Each side of a prosthetic knee shows the end of its pressed-in axle. A cap has to cover it and keep the axle from creeping out sideways.

- It sits in a round recess in the aluminium cheek, 18.4 mm across and 2.9 mm deep. It must not stand proud.
- The axle's end lies flush with the recess floor. It is 12.5 mm thick on one side and 11.5 mm on the other; one cap must suit both.
- A countersunk M6 × 12 screw goes into the axle's end: 90° head, 11.3 mm across with a 0.5 mm rim. The axle has a matching countersink, 9 mm wide.
- The press fit takes the working load; the cap only backs it up.
- Sweat, rain and knocks when kneeling. It is in plain view on a black anodised frame.
- 1,200 a year.

The cap is turned from 7075-T6 bar and anodised like the frame around it, so the two match. At 18.2 mm across it drops into the recess with 0.1 mm all round. At 2.8 mm thick it ends 0.1 mm below the surface.

A full countersunk head is deeper than the cap. The cone therefore runs right through, leaves the back 8.7 mm wide, and the head continues into the axle's own countersink. The cone clamps the cap to the recess floor. Since the cap is wider than either bore, it stops the axle from leaving at the other end.

The screw's face lies 1 mm below the rim, in a dish that opens from 11.6 to 16.6 mm. A kneeling knock meets the rim and not the screw's socket.

The part in CadQuery (millimetres):

```python
"""Axle cap."""

import cadquery as cq

CAP_D = 18.2
CAP_T = 2.8
CAP_DISH = 1
SCREW_HEAD_D = 11.3


def rod_section(d, z0, z1, c):
    """A round from z0 to z1 with both ends chamfered."""
    return [(d / 2 - c, z0), (d / 2, z0 + c), (d / 2, z1 - c), (d / 2 - c, z1)]


SCREW_FACE, SCREW_RIM = CAP_T - CAP_DISH, 0.5  # where the screw's head lies in the cap; its cylindrical rim
CAP_OUTSIDE = rod_section(CAP_D, 0, CAP_T, 0.3)
CAP_INSIDE = [
    (SCREW_HEAD_D / 2 - SCREW_FACE + SCREW_RIM, 0),
    (SCREW_HEAD_D / 2 + 0.15, SCREW_FACE - SCREW_RIM + 0.15),
    (SCREW_HEAD_D / 2 + 0.15, SCREW_FACE),
    (CAP_D / 2 - 0.8, CAP_T),
]

cap = (
    cq.Workplane("XZ")
    .polyline([*CAP_OUTSIDE, *reversed(CAP_INSIDE)])
    .close()
    .revolve(360, (0, 0), (0, 1))
)

result = cap
```
